Design the front end of a small servo motor, which bolts it to a machine and carries the shaft's front bearing under 307 N radially and 50 N endways. From the mounting face, with rearward positive, the machine needs a 60 mm square, a 50 h7 pilot 3 high and four 5.5 holes on a 70 circle; a 26 x 4 shaft seal starts at -2.3, and a 28 x 7 bearing at 3, clamped from behind by a plate with three M2.5 screws 17.5 from the axis. The motor body begins at 6 with a 55.6 bore, sealed by a 53 x 1.5 O-ring, and has M3 threads at ±26.5, ±16.3 whose screws come from the front and mustn't touch the machine; 20,000 a year.

Bearing, seal, pilot and body all want true diameters on one axis, while the sides, pockets and coring can stay as cast. So it is an A380 die casting, turned from both sides. Spigot and bearing seat open to the rear, where one chucking can cut both.

The hub stops at 9.85, which leaves the bearing 0.15 mm proud for the plate to clamp. A land 1.3 mm thick separates bearing and seal. The O-ring groove is 1.2 mm deep, and with the body's bore it squeezes the cord from 1.5 to 1.2 mm, or 20%.

Solid metal between hub and rim would be a thick lump in the die, so it is cored out down to 2 mm behind the mounting face. Six 3 mm ribs tie hub to rim, and three bosses take the plate's screws. Pockets 3.8 mm deep sink the 3 mm heads of the M3 screws by 0.8 mm. A shallow groove at the pilot's root keeps the machine's bore edge from holding the flange off its face.

CAD program (CadQuery, mm):

```python
"""Flange."""

import math
import cadquery as cq

FLANGE_W, FLANGE_T, FLANGE_CORNER_D, FLANGE_EDGE, FLANGE_DRAFT = 60, 6, 80, 0.5, 2
PILOT_D, PILOT_H, PILOT_FIT = 50, 3, 0.01
RELIEF_W, RELIEF_DEPTH = 1, 0.25
BOLT_CIRCLE, BOLT_HOLE = 70, 5.5
TIE_X, TIE_Y = 26.5, 16.3  # the flange's screws
POCKET_W, POCKET_DEPTH, POCKET_DRAFT = 7.4, 3.8, 5
SEAL_D, SEAL_W, SEAL_Z = 26, 4, -2.3
LAND_D = 24.5
SPIGOT_D, SPIGOT_FIT = 55.6, 0.03
ORING_Z = 7.9
ORING_GROOVE_W = 2
ORING_GROOVE_DEPTH = 1.2
HUB_R, RIM_R, WEB_Z, RIB_W, RIBS, BOSS_D, CORING_DRAFT = 17.2, 24.4, 2, 3, 6, 7, 3.5
LEAD_IN, STOCK, GATE_STOCK = 0.4, 0.5, 0.8
EDGE_BREAK = 0.3
FLANGE_PARTING = FLANGE_T + 0.1
FRONT_BEARING, FRONT_BEARING_Z = (15, 19.2, 28, 7), 3
KEEPER_Z = FRONT_BEARING_Z + FRONT_BEARING[3]
KEEPER_NIP = 0.15  # the ring stands proud of the hub, so that the keeper springs on it even at its least width
HUB_FACE = KEEPER_Z - KEEPER_NIP
KEEPER_R = 17.5
KEEPER_SCREWS = 3
TAP_DRILL = {2: 1.6, 2.5: 2.05, 3: 2.5}
CLEARANCE = {2: 2.4, 2.5: 2.9, 3: 3.4}
DRILL_POINT = 140
KEEPER_TAP = (2.5, 5.6, 6.6)


def polar(radius, angle):
    return radius * math.cos(math.radians(angle)), radius * math.sin(math.radians(angle))


def slope(length, angle):
    return length * math.tan(math.radians(angle))


def corners(x, y):
    return [(x, y), (-x, y), (-x, -y), (x, -y)]


TIES = corners(TIE_X, TIE_Y)
BOLTS = [polar(BOLT_CIRCLE / 2, 45 + 90 * k) for k in range(4)]
KEEPER_HOLES = [polar(KEEPER_R, 90 + 360 / KEEPER_SCREWS * k) for k in range(KEEPER_SCREWS)]


def half_section(points):
    """An outline of (radius, z) points, to revolve about Z."""
    return cq.Workplane("XZ").polyline(points).close()


def tapped_hole(thread, depth, drilled):
    """What drill and tap take out of a blind hole, from z = 0 down."""
    core = TAP_DRILL[thread] / 2
    point = drilled + slope(core, 90 - DRILL_POINT / 2)
    return half_section([(0, 0), (thread / 2, 0), (thread / 2, -depth), (core, -depth), (core, -drilled), (0, -point)]).revolve().val()


def flange_plate(height):
    """A square with clipped corners, drafted up or down from the parting plane."""
    origin = (0, 0, FLANGE_PARTING)
    square = cq.Workplane("XY", origin=origin).rect(FLANGE_W, FLANGE_W).extrude(height, taper=FLANGE_DRAFT)
    disc = cq.Workplane("XY", origin=origin).circle(FLANGE_CORNER_D / 2).extrude(height, taper=FLANGE_DRAFT)
    return square.intersect(disc)


def flange_casting():
    """The flange as it leaves the die, with stock on all that is turned."""
    rear, front = HUB_FACE + STOCK, -PILOT_H - STOCK
    pilot, spigot, seat, seal = PILOT_D / 2 + STOCK, SPIGOT_D / 2 + STOCK, FRONT_BEARING[2] / 2 - STOCK, SEAL_D / 2 - STOCK
    land = LAND_D / 2 - STOCK
    body = (
        flange_plate(-FLANGE_PARTING - STOCK)
        .faces("<Z").edges().chamfer(FLANGE_EDGE + STOCK - slope(FLANGE_T, FLANGE_DRAFT))
        .union(flange_plate(FLANGE_T + GATE_STOCK - FLANGE_PARTING))
        .union(half_section([(0, front), (pilot - 0.2, front), (pilot + 0.1, 0), (spigot + 0.1, FLANGE_T), (spigot - 0.2, rear), (0, rear)]).revolve())
    )
    # stepped core for seal and bearing
    core = half_section([(0, front), (seal + 0.2, front), (seal - 0.2, SEAL_Z + SEAL_W - STOCK), (land, SEAL_Z + SEAL_W - STOCK),
                         (land + 0.2, FRONT_BEARING_Z + STOCK), (seat - 0.25, FRONT_BEARING_Z + STOCK), (seat + 0.25, rear), (0, rear)]).revolve()
    # screw pockets, open to the sides
    pocket_w = POCKET_W - slope(POCKET_DEPTH, POCKET_DRAFT)
    pockets = (
        cq.Workplane("XY", origin=(0, 0, POCKET_DEPTH))
        .pushPoints([(x + math.copysign(POCKET_W / 2, x), y) for x, y in TIES])
        .slot2D(POCKET_W + pocket_w, pocket_w)
        .extrude(-POCKET_DEPTH - 2 * STOCK, taper=-POCKET_DRAFT)
    )
    # coring between hub and rim, leaving ribs and the keeper's bosses
    outline = (
        cq.Sketch()
        .circle(RIM_R)
        .circle(HUB_R, mode="s")
        .parray(RIM_R / 2, 0, 360, RIBS).rect(RIM_R + 2, RIB_W, mode="s").reset()
        .parray(KEEPER_R, 0, 360, KEEPER_SCREWS).circle(BOSS_D / 2, mode="s").reset()
        .vertices().fillet(1.2).reset()
    )
    coring = (
        cq.Workplane(cq.Plane(origin=(0, 0, rear), xDir=(0, 1, 0), normal=(0, 0, 1)))  # first rib and boss on +y
        .placeSketch(outline)
        .extrude(WEB_Z - rear, taper=CORING_DRAFT)
        .faces("<Z").edges().fillet(0.6)
    )
    return body.cut(core).cut(pockets).cut(coring)


def flange_front():
    """Turned outline of the front, (radius, z) from the seal's bore outward."""
    pilot = (PILOT_D - PILOT_FIT) / 2
    return [(SEAL_D / 2 + LEAD_IN / 2, -PILOT_H), (pilot - LEAD_IN, -PILOT_H), (pilot, LEAD_IN - PILOT_H), (pilot, 0), (FLANGE_CORNER_D / 2 + 1, 0)]


def flange_rear():
    """Turned outline of the rear, from the bearing's seat outward, without the O-ring's groove."""
    spigot = (SPIGOT_D - SPIGOT_FIT) / 2
    return [(FRONT_BEARING[2] / 2 + LEAD_IN, HUB_FACE), (spigot - LEAD_IN, HUB_FACE), (spigot, HUB_FACE - LEAD_IN), (spigot, FLANGE_T), (FLANGE_CORNER_D / 2 + 1, FLANGE_T)]


def flange_bore():
    """Bearing seat, land and seal seat, from the rear to the front."""
    seat, land, seal = FRONT_BEARING[2] / 2, LAND_D / 2, SEAL_D / 2
    return [(seat, HUB_FACE - LEAD_IN), (seat, FRONT_BEARING_Z), (land, FRONT_BEARING_Z), (land, SEAL_Z + SEAL_W), (seal, SEAL_Z + SEAL_W), (seal, LEAD_IN - PILOT_H)]


flange = flange_casting().intersect(half_section(flange_front() + flange_rear()[::-1] + flange_bore()).revolve())

rear_face = flange.faces("|Z").filter(lambda f: abs(f.Center().z - FLANGE_T) < 0.01).val()
flange = flange.newObject(rear_face.outerWire().Edges()).chamfer(EDGE_BREAK)

front_edges = flange.faces("|Z").filter(lambda f: abs(f.Center().z) < 0.01).val().outerWire().Edges()
pocket_edges = [e for e in front_edges if min(math.dist(e.positionAt(0.5).toTuple()[:2], tie) for tie in TIES) < POCKET_W * 0.6]
flange = flange.newObject(pocket_edges).chamfer(EDGE_BREAK)

oring_groove = (
    cq.Workplane("XY", origin=(0, 0, ORING_Z))
    .circle(SPIGOT_D / 2 + 1)
    .circle(SPIGOT_D / 2 - ORING_GROOVE_DEPTH)
    .extrude(ORING_GROOVE_W / 2, both=True)
)
# relief at the pilot's root
relief = cq.Workplane("XY").circle(PILOT_D / 2 + RELIEF_W).circle((PILOT_D - PILOT_FIT) / 2).extrude(RELIEF_DEPTH)
flange = flange.cut(oring_groove).cut(relief)

hub_plane = cq.Workplane("XY", origin=(0, 0, HUB_FACE))
keeper_hole = tapped_hole(*KEEPER_TAP)
flange = (
    flange.copyWorkplane(hub_plane)
    .pushPoints(BOLTS).hole(BOLT_HOLE)
    .edges("%CIRCLE").filter(lambda e: abs(e.radius() - BOLT_HOLE / 2) < 0.01).chamfer(EDGE_BREAK)
    .copyWorkplane(hub_plane)
    .pushPoints(TIES).hole(CLEARANCE[3])
    .pushPoints(KEEPER_HOLES).cutEach(lambda loc: keeper_hole.moved(loc))
)

result = flange
```
